The power electronics of a spraying drone need a watertight tub between its two frame rails.

Datum: rail undersides z 0, craft's middle x 0, board's centre y 0, rearward positive.

- Rails: x 165 to 185 each side; M4 threads from below at x ±175, y -35 and -22.
- Board: 236 x 62, underside at z 9, M3 spacers at (±52, ±25) and (±112, ±25).
- Flat lid with 2 mm foam gasket, underside at z 85.6.
- Motor harnesses: 25 mm grommets in front at x ±70, z 46.
- Floor: 11 mm grommets at (140, -6) and (-140, -22); M10 socket at (-140, 0).
- Radar below: M4 at x ±42, y 0; its screws mustn't enter the tub.
- Rear cover: inner face at y 41.4, M4 at x ±80, z 79.
- Room: y -43 to 42 at the floor; above it the back of a tilted cross member reaches y -40.5, at z 22.
- Contents under 1 kg, at up to 4 g. Hosed daily. 1,200 a year.

A deep tub with many bosses calls for moulding, and glass-filled nylon carries inserts and screws well. Floor and walls are one piece, so the gasket is the only long seam.

The 4 mm floor runs out under both rails and is screwed there. The walls rise between the rails to z 84.2, which squeezes the gasket by 0.6 mm. Draft makes them 2 mm thick at the rim and about 4 mm at the floor. Four low ribs stiffen the floor.

Eight bosses, 9 mm high, lift the board and take M3 inserts. The radar's M4 inserts go into blind holes from below: 7 mm deep under bosses that make the floor 9.5 mm thick, so the tub stays closed.

The holes in front and back walls lie across the mould's opening. They are drilled in a jig afterwards, which saves slides; the M10 thread is cut in the same step. The back wall takes closed rivet nuts for the cover.

The model, in CadQuery:

```python
"""Rear tray, in the frame's coordinates: the brief's datum lies at y 386, z -35."""

from math import cos, radians, sin, tan
import cadquery as cq

SIDES = (1, -1)
Y = (0, 1, 0)
Z = (0, 0, 1)
DOWN = (0, 0, -1)
CLEAR = {3: 3.4, 4: 4.5, 5: 5.5, 6: 6.6, 8: 8.4}
RAIL_X = 175
RAIL_W = 20
RAIL_H = 70
RAIL_TOP = RAIL_H / 2
RAIL_OUT = RAIL_X + RAIL_W / 2
CROSS_EXIT_X = 70
CABLE_WAY = 25
WALL = 2.5
BOARD_T = 1.6
SHEET_T = 2
REAR_BOARD_Y = 386
REAR_BOARD_Z = -26
TUB_SCREWS_Y = (351, 364)
REAR_BOARD_SCREWS = [(a * x, s * 25) for a in SIDES for x in (52, 112) for s in SIDES]
SEAL_T = 2
FOAM_SQUEEZE = 0.6
PILLAR_L = 75
BAY_LID_Z = REAR_BOARD_Z + BOARD_T + PILLAR_L
TUB_TOP = BAY_LID_Z - SEAL_T + FOAM_SQUEEZE
HARNESS_Z, LEAD_GROMMETS, LEAD_GROMMET_D, TANK_PLUG = 11, [(140, 380), (-140, 364)], 11, (-140, 386)  # each hole passes the plugs of its leads
COVER_Z = RAIL_TOP + SHEET_T
COVER_BACK = 430
COVER_SCREW_X = 80
COVER_SCREW_Z = 44


def outline(points):
    """A polygon; a third number rounds that corner."""
    corners = [p[:2] for p in points]
    sketch = cq.Sketch().polygon([*corners, corners[0]])
    for x, y, radius in (p for p in points if len(p) > 2):
        sketch = sketch.reset().vertices(cq.selectors.NearestToPointSelector((x, y, 0))).fillet(radius)
    return sketch.reset()


def about_y(half):
    """Corners on both sides of the sketch's y axis."""
    return [*half, *[(-p[0], *p[1:]) for p in half[::-1]]]


def drafted(points, z, height, angle):
    """Extrudes an outline upwards from a height, narrowing by the draft angle."""
    return cq.Workplane("XY", origin=(0, 0, z)).placeSketch(outline(points)).extrude(height, taper=angle)


def post(at, way, d, length, draft=0.0):
    """A round boss or hole from a point along a direction, narrowing by the draft angle."""
    if draft:
        return cq.Solid.makeCone(d / 2, d / 2 - length * tan(radians(draft)), length, cq.Vector(*at), cq.Vector(*way))
    return cq.Solid.makeCylinder(d / 2, length, cq.Vector(*at), cq.Vector(*way))


TUB_Z = -RAIL_TOP - 4
NUT_FLANGE = 1
TUB_BACK = COVER_BACK - WALL - NUT_FLANGE + (COVER_Z + RAIL_TOP) * tan(radians(1))
HEIGHT_RADAR_SCREW_X = 42
TUB_WALL = [(162.5, 349, 5), (162.5, 401.5, 6), (107.8, TUB_BACK, 6)]  # half of its plan, at the floor
BOSS_INSERT = (4, 6)


def rear_tray_moulding():
    """The sealed tub of the distribution board"""
    floor = TUB_Z + 4
    base = about_y([(RAIL_OUT, 345, 3), (RAIL_OUT, 374, 3), (163, 380), (163, 402, 6), (108, TUB_BACK + 0.1, 6)])
    inside = about_y([(159, 352.5, 3), (159, 399, 3), (107, TUB_BACK - 3.6, 3)])
    cavity = drafted(inside, 0, TUB_TOP - floor, 0.5).mirror("XY").translate((0, 0, TUB_TOP))
    tray = (
        drafted(base, TUB_Z, 4, 1.4)
        .union(drafted(about_y(TUB_WALL), floor, TUB_TOP - floor, 1))
        .cut(cavity)
    )
    for x in (-84, -52, 52, 84):
        rib = [(x - 1.1, 351), (x + 1.1, 351), (x + 1.1, TUB_BACK - 2), (x - 1.1, TUB_BACK - 2)]
        tray = tray.union(drafted(rib, floor, 3, 2))
    for x, y in REAR_BOARD_SCREWS:
        tray = tray.union(post((x, REAR_BOARD_Y + y, floor), Z, 8.4, REAR_BOARD_Z - floor, 1))
        tray = tray.cut(post((x, REAR_BOARD_Y + y, REAR_BOARD_Z), DOWN, 4, 8))
    tray = tray.union(post((*TANK_PLUG, floor), Z, 17, 3, 2))
    for s in SIDES:  # blind bosses: the radar's screws stay outside the tub
        tray = tray.union(post((s * HEIGHT_RADAR_SCREW_X, REAR_BOARD_Y, floor), Z, 10, 5.5, 1))
        tray = tray.cut(post((s * HEIGHT_RADAR_SCREW_X, REAR_BOARD_Y, TUB_Z), Z, BOSS_INSERT[0] + 1, BOSS_INSERT[1] + 1))
    holes = [(s * RAIL_X, y, CLEAR[4]) for s in SIDES for y in TUB_SCREWS_Y]
    for x, y, d in holes + [(x, y, LEAD_GROMMET_D - 0.1) for x, y in LEAD_GROMMETS]:
        tray = tray.cut(post((x, y, floor), DOWN, d + 0.15, 4, 1))
    return tray


tray = rear_tray_moulding()
slope = radians(1)
for s in SIDES:
    # cover screws, square to the drafted back wall
    cover_screw = (s * COVER_SCREW_X, COVER_BACK - (COVER_SCREW_Z - COVER_Z) * tan(slope), COVER_SCREW_Z)
    tray = tray.cut(post(cover_screw, (0, -cos(slope), -sin(slope)), 6, WALL + 6))
    # harness holes through the front wall
    tray = tray.cut(post((s * CROSS_EXIT_X, TUB_WALL[0][1] - 1, HARNESS_Z), Y, CABLE_WAY, 6))
# M10 thread of the tank plug
tray = tray.cut(post((*TANK_PLUG, TUB_Z), Z, 10, 10.5))

result = tray
```
